- Lowest member of a hollow column that carries a spinning rotor. It houses the shaft's lower bearing and joins the column's tube to its flange.
- Datum: the flange's upper face. The flange is 20 mm thick with a 90 mm bore.
- The drive's base plate, also bored 90, has its top 40 mm below the datum. The column must centre itself there.
- The tube, 89 mm outside and 79 inside, begins 45 mm above.
- Bearing 6207 (72 x 17) lies from 29 to 12 mm below. It needs at least 0.62 mm of free travel each way, since the upper bearing, 971 mm higher, fixes the shaft, and column and shaft can differ by 40 °C. Both bearings must share one axis.
- The shaft is 60 mm thick from 12 mm above the datum.
- Loads: the rotor's 120 kg plus its shaft, down the column; 190 N sideways, up to 0.83 m above the flange, if a cassette is missing at 300 rpm.
- Outside, above the flange: water at 60 °C with surfactant.
- One per machine, 30 a year.

One turned piece does three jobs, so that bearing, flange and base plate stay on one axis. Its 89.95 mm spigot runs 48 mm down through the flange and 8 mm into the base plate's bore, which centres the column on the drive.

The bearing's 72 mm seat lies inside that spigot. A shoulder above and a circlip below leave 19 mm for a 17 mm ring, which gives 1 mm of travel each way. Hot water warms the column from 20 to 60 °C long before the shaft inside it, and the column then grows by 971 x 40 x 0.000016 = 0.62 mm. With only 0.5 mm of travel the bearing would meet the shoulder and take thrust; 1 mm leaves 0.38 mm to spare. Above the shoulder the bore is 65 mm and clears the shaft by 2.5 mm all round.

A missing cassette bends the column with 190 x 0.83 = 158 N m at the flange. There the foot is 110 mm across, and it tapers to the tube's 89 mm. A short 78.6 mm plug lines the tube up for welding.

It is 316L, for the wet side and for the welds, turned from hollow bar. Welding pulls the column out of line, so this seat is bored together with the upper one afterwards.

The part in FreeCAD (millimetres):

```python
"""Column foot. About its shoulder on the flange. The 6207 bearing floats between a shoulder and a circlip; its seat and the upper bearing's are bored in line after welding."""

import FreeCAD as App
import Part
from FreeCAD import Vector

FLOOR_Z = 615
FLOOR_T = 5
WET_Z = FLOOR_Z + FLOOR_T
SEAT_T = 15
FLANGE_T = 20
SPIGOT_D = 90
COLUMN_D = 89
COLUMN_BORE = 79
HOUSING_D = 110
COLUMN_Z = (700, 1556)
LOW_BEARING_Z = 626
LOW_BEARING = (35, 72, 17)
FLOAT = 1  # each way; a warm column outgrows a cold shaft by 0.62
CIRCLIP_Z = LOW_BEARING_Z - FLOAT - 2.5


def turned(profile):
    """Revolves a closed profile of (diameter, z) about the z axis."""
    points = [Vector(d / 2, 0, z) for d, z in profile]
    half = Part.Face(Part.makePolygon(points + points[:1]))
    return half.revolve(Vector(0, 0, 0), Vector(0, 0, 1), 360)


FLANGE_Z = WET_Z + SEAT_T
INNER_Z = FLANGE_Z + FLANGE_T
CIRCLIP_GROOVE = (75, CIRCLIP_Z - INNER_Z, CIRCLIP_Z + 2.65 - INNER_Z)  # DIN 472

_, bore, wide = LOW_BEARING
top, seat, spigot, plug = COLUMN_Z[0] - INNER_Z, LOW_BEARING_Z + wide + FLOAT - INNER_Z, SPIGOT_D - 0.05, COLUMN_BORE - 0.4
end = FLOOR_Z - 8 - INNER_Z
part = turned([(bore + 2, end), (spigot - 2, end), (spigot, end + 1), (spigot, 0), (HOUSING_D, 0), (HOUSING_D, top - 25), (COLUMN_D, top),
               (plug, top), (plug, top + 7), (plug - 2, top + 8), (65, top + 8), (65, seat), (bore, seat), (bore, end + 2)])
groove_d, groove_start, groove_end = CIRCLIP_GROOVE
part = part.cut(Part.makeCylinder(groove_d / 2, groove_end - groove_start, Vector(0, 0, groove_start)))

result = part
Part.show(result)
```
